- Inner half of the rocking upper plate of a toy horse's right foreleg.
- Datum: the hip axis at the leg's middle plane; X toward the drive pin, Z toward the body.
- Hip post: fixed, up to 3.36 mm across. Its collar faces the plate at Z 2.6.
- A link's eye shares the post. It is 1.9 mm thick about Z 0, with a cone on each face, 4.35 mm across at its foot and 0.3 mm high.
- A second link's eye, 1.9 mm thick with a 2.35 mm bore, pivots at X 0, Y 9.4.
- The outer half meets this one at Z 0 and reaches Z -2.45. It has a 1.5 mm press hole at X 11.5, Y 0 and a 1.8 mm one at X 0, Y 9.4.
- Rocks about 40 degrees, 79 times a minute, under 1.5 N at the drive pin.
- 100,000 a year.

Both eyes have to be captive, so this half leaves a slot for them and carries the pins that close it. I mould it in ABS with the rounded face in the cavity. The plate is 2.45 mm deep at its rim, where the halves meet, and 1.35 mm thick behind the slot, which gives each eye 0.15 mm of side room.

The hip hole is 3.45 mm, a running fit on the post, with a lead-in toward the body. Its slot side is countersunk 0.45 mm to take the link's cone. That keeps the loose eye in line with the hole, so the built leg slides on the post in one go.

The second link turns on a 2.2 mm pin that steps down to 1.8 mm where it enters the outer half. A 1.5 mm peg at the drive pin, with a 0.15 mm radius at its root, makes the other joint.

The part in build123d (millimetres):

```python
"""Right inner shoulder."""

from itertools import accumulate
from math import atan2, copysign, cos, degrees, radians, sin, tan
from build123d import *

WALL = 1.2
DRAFT = 1.5
PLAY = 0.15  # on the diameter of a running pivot
GAP = 0.15  # between faces that pass each other
CRUSH, CRUSH_ROOM = 0.14, 0.08  # a press hole lies under its peg across its crush ribs, and over it between them
CRUSH_R, CRUSH_CREST = 0.1, 0.02  # a half round rib with this much off its crest yields at about 12 N a mm: 4 N a mm to push on, and 26 MPa in a stud's wall
FLOAT = 0.25  # the second hole of a pair is this much longer, toward the first
LEAD = 0.3  # lead-in chamfer
PEG_ROOT = 0.15  # radius at the root of a small peg, and chamfer of its hole
STUD_LEAD = 0.35
FACING = -81  # the figure's back, from +x
SWIVEL = -13  # stalk in the raised hand
TILT = 30  # tray in the fork
PITCH = -3.5  # horse on the rod's tip
FORE, HIND = -1, 1
PIVOT = 16  # crank axis to each pivot post
TOP_ARM, OUTER_ARM = 11.5, 9.4  # upper plate: pivot to stud, and pivot to outer pin, square to each other
STUD_D, STUD_PEG = 3.3, 1.5  # studs and posts, and the pegs that go into them
PIN_D, PIN_TIP_D = 2.2, 1.8
PLATE_PEG = 2.2
EYE_CONE_SEAT = 0.45
LEG_HALF = 2.45
LEG_Z = 8.45
EYE_HALF = 0.95
LINK_T = 2.2
LEG_FACE = LEG_Z + LEG_HALF
SHORT_Z = LEG_FACE + GAP + LINK_T / 2
SHORT_END = SHORT_Z + LINK_T / 2 + GAP
SLEEVE_END = 16.5
REIN_AT = (-43.2, 18.9)
PLATE = {FORE: [(-2.8, 0, 0.2), (-2, -2, 0.2), (0.3, -2.8, 0.2), (2.4, -1.5, 0.2), (3.3, 0.5, 0.3), (4.8, 1.2, 0.5), (7.3, 0, 0.6), (9.8, -1.6, 0.4), (12, -2.1, 0.3),
                (13.6, -0.3, 0.4), (12.7, 3.7, 1), (10.3, 7.5, 1.2), (6.8, 10.3, 1.2), (2.5, 11.6, 0.9), (-0.8, 11.5, 0.4), (-2.2, 9.7, 0.3), (-1.8, 6.2, 0.5), (-2.2, 2.7, 0.3)],
         HIND: [(-2.8, 0, 0.2), (-1.9, 2.1, 0.2), (0.5, 2.8, 0.2), (3, 2, 0.4), (6, 1.3, 0.6), (9.3, 1.7, 0.4), (12, 2.1, 0.3), (13.6, 0.2, 0.4), (12.9, -4.3, 1.1),
                (10.5, -8.3, 1.3), (7, -11.3, 1.1), (4, -12.7, 0.5), (2.6, -12.3, 0.3), (1.7, -11.5, 0.3), (-0.6, -11.5, 0.3), (-2.1, -9.7, 0.3), (-1.5, -7.6, 0.3),
                (-0.4, -5.5, 0.4), (-0.8, -3.6, 0.4), (-2.1, -2, 0.2)]}
PLATE_RIM = {FORE: [(9.3, -4), (9.6, 2), (10.6, 4.2), (8.6, 7.2), (5.8, 9), (3.2, 9.6), (3.2, 14)],
             HIND: [(9.3, 4), (9.6, -2), (10.8, -4.6), (8.8, -7.9), (6, -10), (3.2, -10.3), (3.2, -15)]}  # inner edge of the rim on which the halves meet
MODULE = 0.3
MESH_IN = 0.06  # the axles stand closer than standard, as the teeth push their bearings' play open: the contact ratio is then 1.3
PINION_TEETH = 9
MIDDLE_TEETH = 40
OUTPUT_TEETH = 54
MIDDLE_ANGLE, CROWN_ANGLE, MOTOR_ANGLE = 197, 119, 121  # each axle seen from the one before
MOTOR_L = 12
MOTOR_FROM_CROWN, BRUSH_CAP = 7, 0.4  # the brush cap lies inside the can's rim
FORE_HAND = (-21, 40.8)
HIGH_HAND = (10, 60.5)
ROD_D, ROD_Z, ROD_BEND = 2.6, 4.3, 6.5
ROD_REACH, ROD_DROP = 87, 10.8
ROD_LINE = [(0, -0.4), (-4, -1.6), (-12, -2.7), (-22, -4.1), (-33, -6.1), (-45, -8.4), (-58, -10.2), (-72, -10.8), (1 - ROD_REACH, -ROD_DROP)]
STALK_Z = -6.2
STALK_LENGTH = 17
TRAY_BOTTOM = 2.5
TRAY_FLOOR = TRAY_BOTTOM + WALL
POCKET_X = 16.2
PAD_T = 1
PAD_SEAT = 0.2
PANEL_Z = TRAY_FLOOR + PAD_SEAT + PAD_T
SOCKET, SOCKET_Y = (6, 6, 3.7), -1.2  # JST ZH S2B-ZR-SM4A-TF: 2 ways at 1.5 mm, side entry, surface mount
PLUG = (3.6, 5.5, 2.6)
PLUG_IN = 4
PIN_PITCH = 1.5
DECK = 7.5
LEAD_D = 0.9
LEAD_LOOP = [(27, 64.5, 5), (26, 56.5, 5.2), (21.2, 48.4, 6), (15.5, 40, 7), (5, 31.7, 7.5), (-9.5, 35, 8), (-16, 41, 7.7), (-21.5, 43.6, 6.1)]  # about the figure
LEAD_SPREAD = [(0.6, 0, 0), (0.6, -0.2, 0), (0.5, -0.4, 0), (0.4, -0.6, 0), (0, -1.9, 0), (-0.5, -0.6, 0), (-0.4, -0.4, 0.1), (0, -0.4, 0.4)]  # from the middle of the pair to the brown one
LEAD_TURNS, LEAD_START, LEAD_APART = (5.5, 12.5, 20, 27.5, 34.5, 41, 47.5, 54, 60, 65.5, 70.5, 75.5, 80.5), 110, 19  # along the rod at each quarter turn, and degrees
LEAD_REIN = [(-13.4, -1.4, 19.8), (-16.6, -7, 19), (-23.7, -12, 19), (-32, -13.7, 18.8), (-41, -10.5, 14.5), (-45, -1.4, 6), (-44.2, 8.2, 1.5)]  # about the horse
LEAD_INSIDE = [(-40, 23.3), (-34, 24.8), (-27.5, 25.2), (-23.9, 22.6)]


def step(point, length, angle):
    return point[0] + length * cos(radians(angle)), point[1] + length * sin(radians(angle))


def aim(start, end):
    return degrees(atan2(end[1] - start[1], end[0] - start[0]))


MIDDLE_AT = step((0, 0), MODULE * (PINION_TEETH + OUTPUT_TEETH) / 2 - MESH_IN, MIDDLE_ANGLE)
CROWN_AT = step(MIDDLE_AT, MODULE * (PINION_TEETH + MIDDLE_TEETH) / 2 - MESH_IN, CROWN_ANGLE)
MOTOR_PLANE = Plane(step(CROWN_AT, MOTOR_FROM_CROWN, MOTOR_ANGLE), x_dir=(0, 0, 1), z_dir=step((0, 0), -1, MOTOR_ANGLE))
ROD_PATH = Spline(*ROD_LINE, tangents=[(-1, -0.35), (-1, 0)])


def headings(spots):
    """The way that a smooth closed curve runs at each of its points."""
    chords = [b - a for a, b in zip(spots, spots[1:] + spots[:1])]
    return [(a / a.length**2 + b / b.length**2).normalized() for a, b in zip(chords[-1:] + chords[:-1], chords)]


def contour(points, inset=0.0, z=0.0):
    """A smooth closed face through the points at height z, drawn in by inset (one size, or one for each point)."""
    spots = [Vector(p[0], p[1], z) for p in points]
    normal = Vector(0, 0, sum(a.cross(b).Z for a, b in zip(spots, spots[1:] + spots[:1]))).normalized()
    insets = inset if isinstance(inset, list) else [inset] * len(spots)
    moved = [spot + normal.cross(way) * size for spot, way, size in zip(spots, headings(spots), insets)]
    ring, ways = moved + moved[:1], headings(moved) * 2
    run = [0, *accumulate((b - a).length for a, b in zip(spots, spots[1:] + spots[:1]))]
    pace = [(q - p).length / (b - a) for p, q, a, b in zip(ring, ring[1:], run, run[1:])]
    joints = [*range(0, len(spots) - 1, 4), len(spots)]
    return Face(Wire([Edge.make_spline(ring[a:b + 1], [ways[a] * pace[a], ways[b] * pace[b - 1]], parameters=run[a:b + 1], scale=False)
                      for a, b in zip(joints, joints[1:])]))


def pillow(points, height, edge=0.5, base=0.0, inset=0.0, soften=1.0):
    """Sections of a moulded pad: its wall leaves the base with draft and rounds in to a flat top."""
    last, sections = radians(75), []
    for k in range(6):
        rise, share = height * sin(last * k / 5) / sin(last), (1 - cos(last * k / 5)) / (1 - cos(last))
        insets = [inset + abs(rise) * tan(radians(DRAFT)) + share * soften * (p[2] if len(p) > 2 else edge) for p in points]
        sections.append(contour(points, insets, base + rise))
    return sections


def zone(curve, corners, z):
    """A face bounded by one curve and by straight lines through the corners."""
    spots = [Vector(*p, z) for p in curve]
    return Face(Wire([Edge.make_spline(spots), *Wire.make_polygon([spots[-1], *(Vector(*p, z) for p in corners), spots[0]], close=False).edges()]))


class Peg(BasePartObject):
    """A round peg on z = 0 with a lead-in at its tip, and a radius at its root if one is given; a negative length points down."""

    def __init__(self, diameter, length, lead=LEAD, root=0.0, mode=Mode.ADD):
        radius, way = diameter / 2, 1 if length > 0 else -1
        with BuildPart() as peg:
            with BuildSketch(Plane.XZ):
                with BuildLine():
                    Polyline((radius, way * root), (radius, length - way * lead), (radius - lead, length), (0, length), (0, 0), (radius + root, 0))
                    if root:
                        TangentArc((radius, way * root), (radius + root, 0), tangent=(0, -way))
                make_face()
            revolve(axis=Axis.Z)
        super().__init__(peg.part, mode=mode)


class LeadIn(BasePartObject):
    """The 45 degree chamfer at a hole's mouth on z = 0, which runs on through any ribs; the hole goes up, or down if the size is negative."""

    def __init__(self, diameter, size, mode=Mode.SUBTRACT):
        with BuildPart() as cone:
            mouth, depth = diameter / 2 + abs(size), abs(size) + CRUSH
            with BuildSketch(Plane.XZ):
                Polygon((0, 0), (mouth, 0), (mouth - depth, copysign(depth, size)), (0, copysign(depth, size)), align=None)
            revolve(axis=Axis.Z)
        super().__init__(cone.part, mode=mode)


class RibbedHole(BasePartObject):
    """A press hole from z = 0: its bore clears the peg, and three crush ribs alone grip it. A negative depth goes down.

    The ribs begin so far from the mouth as is left free, and lead is the mouth's chamfer.
    The second hole of a pair is a slot with two ribs, in which the peg floats along the given angle.
    """

    def __init__(self, peg, depth, along=None, free=0.0, lead=0.0, crush=CRUSH, mode=Mode.SUBTRACT):
        bore, ribs = peg + CRUSH_ROOM, (3, 0) if along is None else (2, along + 90)
        with BuildPart() as hole:
            with BuildSketch():
                if along is None:
                    Circle(bore / 2)
                else:
                    SlotOverall(bore + FLOAT, bore, rotation=along)
            extrude(amount=depth)
            with BuildSketch(Plane.XY.offset(copysign(free, depth))):
                with PolarLocations((peg - crush) / 2 + CRUSH_R - CRUSH_CREST, *ribs):
                    Circle(CRUSH_R)
                Circle((peg - crush) / 2, mode=Mode.SUBTRACT)
            extrude(amount=depth, mode=Mode.SUBTRACT)
            if lead:
                LeadIn(bore, copysign(lead, depth), mode=Mode.ADD)
        super().__init__(hole.part, mode=mode)


def plate_half(end, face):
    """Half of a left shoulder or haunch: the outer one (face 1) has the stud, the inner one (face -1) the pin and peg."""
    slot, outer_pin = EYE_HALF + GAP, (0, -end * OUTER_ARM)
    with BuildPart() as plate:
        loft(pillow(PLATE[end], face * LEG_HALF))
        extrude(zone(PLATE_RIM[end][1:-1], [PLATE_RIM[end][-1], (-5, PLATE_RIM[end][-1][1]), (-5, PLATE_RIM[end][0][1]), PLATE_RIM[end][0]], -slot),
                amount=2 * slot, dir=(0, 0, 1), mode=Mode.SUBTRACT)
        Cylinder((STUD_D + PLAY) / 2, 2 * LEG_HALF, mode=Mode.SUBTRACT)
        with Locations((0, 0, face * slot)):
            LeadIn(STUD_D + PLAY, face * EYE_CONE_SEAT)
        if face > 0:
            with Locations((TOP_ARM, 0, LEG_HALF)):
                Peg(STUD_D, SHORT_END - LEG_FACE, STUD_LEAD)
            with Locations((TOP_ARM, 0)):
                RibbedHole(STUD_PEG, SHORT_END - LEG_Z, lead=PEG_ROOT)
            with Locations((TOP_ARM, 0, SHORT_END - LEG_Z)):
                LeadIn(STUD_PEG + CRUSH_ROOM, -PEG_ROOT)
            with Locations(outer_pin):
                RibbedHole(PIN_TIP_D, LEG_HALF, aim(outer_pin, (TOP_ARM, 0)))
        else:
            with Locations((0, 0, -LEG_HALF)):
                LeadIn(STUD_D + PLAY, LEAD)
            with Locations((TOP_ARM, 0)):
                Peg(STUD_PEG, PLATE_PEG, root=PEG_ROOT)
            with Locations(outer_pin):
                Cylinder(PIN_D / 2, 2 * slot)
            with Locations((*outer_pin, slot)):
                Peg(PIN_TIP_D, LEG_HALF - slot)
    return plate.part


FIGURE_AT = Pos(0, 0, DECK) * Rot(0, 0, FACING) * Rot(90, 0, 0)
ROD_AT = FIGURE_AT * Pos(*FORE_HAND, ROD_Z)
REACH_AT = ROD_AT * Rot(0, ROD_BEND, 0)
HORSE_AT = REACH_AT * Pos(-ROD_REACH, -ROD_DROP) * Rot(0, 90, 0) * Rot(0, 0, PITCH) * Pos(PIVOT, 0, -SLEEVE_END)
MOTOR_AT = HORSE_AT * MOTOR_PLANE.location
SWIVEL_AT = FIGURE_AT * Pos(*HIGH_HAND, STALK_Z) * Rot(0, 0, SWIVEL)
TRAY_AT = SWIVEL_AT * Pos(0, STALK_LENGTH) * Rot(TILT - 90, 0, 0)
SOCKET_AT = TRAY_AT * Pos(POCKET_X, SOCKET_Y, PANEL_Z)
PLUG_AT = SOCKET_AT * Pos(0, PLUG_IN - SOCKET[1] / 2, -SOCKET[2] / 2)


def point(frame, x=0, y=0, z=0):
    return [round(v, 4) for v in (frame * Pos(x, y, z)).position]


def way(frame, *along):
    return [round(v, 6) for v in ((frame * Pos(*along)).position - frame.position).normalized()]


def lead(pole):
    """The way of the brown (1) or black (-1) lead from the plug to the motor's brush cap."""
    pair = -pole * (LEAD_D + 0.1) / 2
    spots = [("panel", point(PLUG_AT, pole * PIN_PITCH / 2, -PLUG[1] - out, -drop)) for out, drop in ((0, 0), (4, 2))]
    spots += [("figure", point(FIGURE_AT, *(Vector(middle) + Vector(spread) * pole))) for middle, spread in zip(LEAD_LOOP, LEAD_SPREAD)]
    for quarter, along in enumerate(LEAD_TURNS):
        middle, (z, y) = ROD_PATH @ (along / ROD_PATH.length), step((0, 0), (ROD_D + LEAD_D) / 2 + 0.3, LEAD_START + 90 * quarter - pole * LEAD_APART)
        spots.append(("figure", point(REACH_AT, middle.X, middle.Y + y, z)))
    spots += [("horse", point(HORSE_AT, x - pair * (x < -2 * PIVOT), y, z + pair)) for x, y, z in LEAD_REIN]
    spots += [("horse", point(HORSE_AT, x, y, pair)) for x, y in [(REIN_AT[0], REIN_AT[1] - 3), (REIN_AT[0], REIN_AT[1] + 1), *LEAD_INSIDE]]
    spots.append(("horse", point(MOTOR_AT, 2 * pair, 0, BRUSH_CAP - MOTOR_L)))
    ways = [way(PLUG_AT, 0, -1, 0), *headings([Vector(at) for _, at in spots])[1:-1], way(MOTOR_AT, 0, 0, 1)]
    return [[body, at, [round(v, 3) for v in along]] for (body, at), along in zip(spots, ways)]


part = plate_half(FORE, -1)

with BuildPart() as other:
    add(part)
    mirror(about=Plane.XY, mode=Mode.REPLACE)

result = other.part
```
